Current leaves the outer end of a transformer's foil coil through this conductor: 361 A steadily, and 9 kA for 2 s in a short circuit. Heights are from the coil's foot, distances forward from the limb's axis.

- The copper foil is 290 mm high, from 10 to 300 mm. Its outer end lies at 140 mm distance, and an insulating barrier follows at 149.5 mm.
- The coils end at 310 mm height. Another bar crosses above, its underside at 327 mm.
- Blocks on the coils leave a passage 80 mm wide.
- The high-voltage coil reaches out to 191 mm distance.
- The connecting link is a bar at least 30 mm wide, with its rear face at 219 mm distance. It has two 11 mm holes for M10 bolts, at 350 and 380 mm height.

The conductor sits in oil at up to 100 °C. Each transformer has three, so 1,800 a year.

The bar has to collect current along the whole foil and bring it out over the high-voltage coil through a 17 mm slot. I cut it from 5 mm copper ETP, 30 mm wide, and bend it twice. Copper welds to the foil and carries 361/150 = 2.4 A/mm², or 9,000/150 = 60 A/mm² for the 2 s.

The first leg starts at the coil's foot, so it can be welded to the foil over the full 290 mm. It fills 140 to 145 mm and stays clear of the barrier.

The bar then crosses forward between 316 and 321 mm height, with 6 mm to the coils below and 6 mm to the other bar above. Its 30 mm width leaves 25 mm to the blocks on each side.

The second leg rises with its front face at 219 mm, flat against the link. It ends at 395 mm, 15 mm above the upper of its two 11 mm holes. The bends have a 5 mm inside radius, equal to the thickness.

CAD program (CadQuery, mm):

```python
"""Finish bar. The solid's z counts from the coil's foot, and forward from the limb's axis is -y.
YOKE_Z, COIL_Z, FINISH_CROSS_Z and LINK_Z count from the transformer's base, 215 below the coil's foot."""

import cadquery as cq

YOKE_Z, YOKE_SPAN = 145, 450
LIMB_FLAT = 94
COIL_H = 310
LV_OUT = 83
DUCT = 3
START_BULGE = 7
LIMB_ENDS = (LIMB_FLAT / 2, -LIMB_FLAT / 2)
FOIL_ENDS = (LIMB_ENDS[0], LIMB_ENDS[1] - START_BULGE)
COIL_Z = YOKE_Z + (YOKE_SPAN - COIL_H) / 2
BAR_W, BAR_T, BAR_HOLE, LAP_HOLES = 30, 5, 11, (0, -30)  # bar end 30
FINISH_Y = FOIL_ENDS[1] - DUCT - LV_OUT
LINK_Y = -219
FINISH_CROSS_Z = 531
LINK_Z = 595

FINISH_RISER = (FINISH_Y, FINISH_CROSS_Z, LINK_Y + BAR_T, LINK_Z)


def riser(coil_y, cross_z, lap_y, lap_z):
    """Runs up the foil's outer end, forward between the coils and the other bar, and up again to a bolted lap."""
    t, cross, top = BAR_T, cross_z - COIL_Z, lap_z + BAR_W / 2 - COIL_Z
    near = cq.selectors.NearestToPointSelector
    piece = (
        cq.Workplane("YZ")
        .polyline([(coil_y, 0), (coil_y, cross + t), (lap_y, cross + t), (lap_y, top), (lap_y - t, top),
                   (lap_y - t, cross), (coil_y - t, cross), (coil_y - t, 0)])
        .close()
        .extrude(BAR_W / 2, both=True)
        .edges(near((0, lap_y, cross + t)) + near((0, coil_y - t, cross)))
        .fillet(t)
        .edges(near((0, coil_y, cross + t)) + near((0, lap_y - t, cross)))
        .fillet(2 * t)
    )
    holes = (
        cq.Workplane("XZ", origin=(0, lap_y, 0))
        .pushPoints([(0, lap_z - COIL_Z + z) for z in LAP_HOLES])
        .circle(BAR_HOLE / 2)
        .extrude(2 * t, both=True)
    )
    return piece.cut(holes)


result = riser(*FINISH_RISER)
```
